A sealed capacitor is pumped and baked at 450 °C through this part, which is then closed for good on the pump stand, with no flame and no valve. Measure down from its upper end. The first 3.5 mm sit in a 10.08 mm bore, where the joint must stay tight. From there to 13 mm it runs free in an 11.5 mm bore. Beyond that it is in the open, but a guard of 20.1 mm bore will close over it, with its floor at 20.2 mm. Before pumping, a 6 mm rod passes through, with a key that reaches 4 mm from the axis. Afterwards it holds 1e-6 mbar against the atmosphere for the life of the unit. 2,000 a year.

Closing without heat means a cold weld, and soft oxygen-free copper welds to itself when it is squeezed hard enough. So this is a sawn length of 10 mm tube with a 0.8 mm wall. The 8.4 mm bore is the pumping path too. The rod's key sets its size: with a 1 mm wall, bore and key would both reach 4 mm from the axis, with no play, and the tube can sit 0.04 mm off centre in its seat. The thinner wall puts the bore at 4.2 mm, which leaves the key 0.16 mm even then.

After the bake, jaws flatten the tube. It stays round for 12 mm, then tapers over 5.5 mm until the walls meet, 15 mm wide and 1.6 mm thick. The last 2 mm are squeezed down to an edge of 0.3 mm, where the walls weld and the tube parts.

That edge lies 19.5 mm from the upper end: 16 mm from the brazed seat, so the squeeze doesn't load the joint, and 0.7 mm short of the guard's floor. The edge is sharp and thin, which is why it needs the guard.

The part in CadQuery (millimetres):

```python
"""Pump tube."""

import cadquery as cq

TUBE_D = 10
TUBE_WALL = 0.8  # the rod's key reaches 4 from the axis, the bore 4.2
TUBE_ROUND = 12
TUBE_TAPER = 5.5
PINCH_L, PINCH_W, PINCH_EDGE = 2, 15, 0.3  # the edge is 6.5 beyond the end of the 11.5 bore and 16 from the braze

inner = TUBE_D - 2 * TUBE_WALL

pinch = (
    cq.Workplane("XY", origin=(0, 0, -TUBE_ROUND))
    .circle(TUBE_D / 2)
    .workplane(offset=-TUBE_TAPER)  # the two walls meet
    .ellipse(PINCH_W / 2, TUBE_WALL)
    .workplane(offset=-PINCH_L)  # and are cold-welded to an edge
    .ellipse(PINCH_W / 2, PINCH_EDGE / 2)
    .loft(ruled=True)
)
pinch_bore = (
    cq.Workplane("XY", origin=(0, 0, -TUBE_ROUND))
    .circle(inner / 2)
    .workplane(offset=-TUBE_TAPER)
    .ellipse(inner / 2, TUBE_WALL / 10)
    .loft()
)

tube = (
    cq.Workplane("XY")
    .circle(TUBE_D / 2)
    .extrude(-TUBE_ROUND)
    .union(pinch)
    .cut(cq.Workplane("XY").circle(inner / 2).extrude(-TUBE_ROUND))
    .cut(pinch_bore)
)

result = tube
```
